Chassis for the plant on top of a food cabinet. Datum: centre of its underside; x right, y rear, z up, mm.

- Supports, M5: x −340/0/340, y ±268.
- M4 feet: tank x ±276, y 158/262; reservoir x −146/286, y −56/6; pump x −267/−183, y −42/−8.
- Switchgear, M4, x:y — 300:−236/−194/−166/−114; 210:−161/−119; 110:−213/−117; 70:−198/−132; 0:−208/−122; −80:−203/−127; −170:−213/−117.
- Front panel studs, M4: x −300/−100/100/350, y −289.
- Cover: inside 772.6 wide, y ±301, underside z 135.9; M4 screws x −300/0/300, y 289.
- Hoses (22 mm nuts): (−364,30), (364,−30), (−364,140). Earth wire (362,−215); M5 earth stud (355,−165).
- Rear fan: x 330, z 73.1, screws 71.5 square.
- M25 gland: right side, y −115, z 51.1.
- Bulkhead, 95 high, spot welded and sealed across the floor, foot y −102 to −80: keeps leaks behind it, away from the switchgear.
- Heaters withdraw sideways above z 12.4.
- Carries about 30 kg; leaks must drain.
- 400 yearly.

One folded sheet can be floor, rear wall and cable anchor, which saves brackets. I use 1.9 mm 304, laser cut, since it has over fifty holes and no press tool pays at 400 a year.

The rear wall rises to the cover and returns forward by 20 mm, where three clinch nuts take the cover's screws. It carries the fan on four 5.5 mm holes, over seven slots of 58 x 5 mm.

The side lips stiffen the floor but are only 11 mm high, so the heaters draw out over them with 1.4 mm to spare, if a flat of the 41 mm hexagon faces down; a corner would strike the lip by 1.8 mm. On the right a tab 70 mm wide rises from the lip with a 25.5 mm hole for the gland.

All 28 feet of tanks, pump and switchgear get 5.4 mm holes for M4 clinch nuts, so they are screwed down from above. Hoses and earth wire pass through 26 mm holes, which clear the 22 mm nuts. The one at (−364, 140) also drains leaks.

The part in CadQuery (millimetres):

```python
"""Deck. The chassis for tanks, pump and switchgear; its rear wall holds the fan, and a tab on its right side the cord's gland."""

import cadquery as cq

THIN = 1.21
T = 1.52
THICK = 1.9
SEAM = 0.4  # the rear wall is narrower than the floor by this
CLEAR = {4: 4.5, 5: 5.5, 6: 6.6}  # clearance holes, by thread
CLINCH_HOLE = {4: 5.4, 5: 6.4, 6: 8.7}  # for nuts; a stud's hole is its thread's size
WIDTH, DEPTH, HEIGHT = 775, 562, 1086
HOOD_Z = 947
DECK_Z = HOOD_Z + THICK
SPACERS = [(x, y) for x in (-340, 0, 340) for y in (-268, 268)]
GLAZING = 9
RETAINER_Y = 2 * T + GLAZING
CATCH_H = 8  # from the cabinet's body to the face of the magnets that hold the doors shut
FRONT = DEPTH / 2 + CATCH_H + RETAINER_Y
MANIFOLD_X = 364
MANIFOLD_Y = -30
FOOT_HOLE = 16
TANK_L = 520
TANK_Y = 210
TANK_SCREWS = (-52, 52)
PORT_X = 225
RESERVOIR_L = 400
RESERVOIR_X = 70
RESERVOIR_Y = -25
RESERVOIR_SCREWS = (-31, 31)
SPILL_DOWN = (-MANIFOLD_X, 140)
PUMP_Y = -MANIFOLD_Y
PUMP_SCREWS = [(x, y) for x in (-42, 42) for y in (-72, -38)]
HOOD_W = WIDTH - 2 * THIN  # inside the cover
HOOD_H = HEIGHT - THIN - HOOD_Z
HOOD_LIP = 20
DECK_LIP = 11
COVER_SCREWS = [(x, y) for y in (-270, FRONT - 12) for x in (-300, 0, 300)]
FASCIA_STUDS = [(x, 12 - FRONT) for x in (-300, -100, 100, 350)]
HOSE_HOLE = 26
GLAND_HOLE = 25.5
GLAND_AT = (-115, 1000)
GLAND_TAB = 70
FAN_AT = (330, 1022)
FAN_HOLES = 71.5
VENT, VENT_PITCH, VENTS = (58, 5), 9, 7
DECK_EARTH = (355, -165)
ROOF_EARTH = (362, -215)
GROMMETS_AT = [(-MANIFOLD_X, -MANIFOLD_Y), (MANIFOLD_X, MANIFOLD_Y), ROOF_EARTH]
DECK_UNITS = {"Terminal block": ((300, -140), (40, 36, 30), 2), "Fuse holder": ((70, -165), (18, 50, 30), 1), "Heater fuse": ((110, -165), (20, 80, 32), 1),
              "Contactor": ((0, -165), (54, 70, 66), 3), "Solid-state relay": ((-170, -165), (46, 80, 70), 2), "Level relay": ((-80, -165), (44, 60, 50), 3),
              "Neutral bar": ((210, -140), (60, 26, 20), 4), "Earth bar": ((300, -215), (60, 26, 10), 4)}


def holes(d, places, plane="XY", origin=(0, 0, 0), depth=12):
    """Cutters for a round hole, as deep both ways, at each place."""
    return cq.Workplane(plane, origin=origin).workplane(offset=-depth).pushPoints(places).circle(d / 2).extrude(2 * depth)


def row(count, pitch):
    return [(k - (count - 1) / 2) * pitch for k in range(count)]


def unit_screws(name):
    return [(0, y) for y in row(2, DECK_UNITS[name][1][1] + 16)]


TANK_FEET = [(x + s * (length / 2 + FOOT_HOLE), y + k) for x, y, length, screws in ((0, TANK_Y, TANK_L, TANK_SCREWS), (RESERVOIR_X, RESERVOIR_Y, RESERVOIR_L, RESERVOIR_SCREWS))
             for s in (-1, 1) for k in screws]
UNIT_FEET = [(x - PORT_X, y + PUMP_Y) for x, y in PUMP_SCREWS] + [(at[0] + x, at[1] + y) for name, (at, *_) in DECK_UNITS.items() for x, y in unit_screws(name)]
FAN_SCREWS = [(x, y) for x in row(2, FAN_HOLES) for y in row(2, FAN_HOLES)]  # an 80 mm fan's standard square

x, bend, top, front = HOOD_W / 2, 2 * THICK, HOOD_H - THICK, 2 * THICK - FRONT

# floor, rear wall and its lip
rear = (
    cq.Workplane("YZ", origin=(bend - x, 0, 0))
    .polyline([(front, 0), (FRONT, 0), (FRONT, top), (FRONT - HOOD_LIP, top),
               (FRONT - HOOD_LIP, top - THICK), (FRONT - THICK, top - THICK), (FRONT - THICK, THICK), (front, THICK)])
    .close()
    .extrude(2 * (x - bend))
    .edges("|X").edges(">>Y[-2]").fillet(THICK)
    .edges("|X").edges(">Y").fillet(2 * THICK)
)

# floor and side flanges
sides = (
    cq.Workplane("XZ", origin=(0, front, 0))
    .polyline([(-x, DECK_LIP), (-x, 0), (x, 0), (x, DECK_LIP),
               (x - THICK, DECK_LIP), (x - THICK, THICK), (THICK - x, THICK), (THICK - x, DECK_LIP)])
    .close()
    .extrude(2 * front)
    .edges("|Y").edges(">>Z[1]").fillet(THICK)
    .edges("|Y").edges("<Z").fillet(2 * THICK)
)

wall = cq.Workplane(origin=(0, FRONT - THICK / 2, bend)).box(
    HOOD_W - SEAM, THICK, top - 2 * bend, centered=(True, True, False))
gland_tab = cq.Workplane(origin=(x - THICK / 2, GLAND_AT[0], DECK_LIP)).box(
    THICK, GLAND_TAB, GLAND_AT[1] - DECK_Z - DECK_LIP + GLAND_HOLE, centered=(True, True, False))

fan_origin = (FAN_AT[0], FRONT, FAN_AT[1] - DECK_Z)
vents = (
    cq.Workplane("XZ", origin=fan_origin)
    .workplane(offset=-THICK)
    .rarray(1, VENT_PITCH, 1, VENTS)
    .rect(*VENT)
    .extrude(2 * THICK)
)

result = (
    rear.union(sides).union(wall).union(gland_tab)
    .cut(holes(CLEAR[5], SPACERS))
    .cut(holes(CLEAR[4], FASCIA_STUDS))
    .cut(holes(HOSE_HOLE, [*GROMMETS_AT, SPILL_DOWN]))  # the wet side drains round the spill hose
    .cut(holes(5, [DECK_EARTH]))
    .cut(holes(CLINCH_HOLE[4], TANK_FEET + UNIT_FEET))
    .cut(holes(CLINCH_HOLE[4], COVER_SCREWS[3:], origin=(0, 0, top)))
    .cut(holes(GLAND_HOLE, [(0, 0)], "YZ", (x, GLAND_AT[0], GLAND_AT[1] - DECK_Z)))
    .cut(holes(CLEAR[5], FAN_SCREWS, "XZ", fan_origin))
    .cut(vents)
)
```
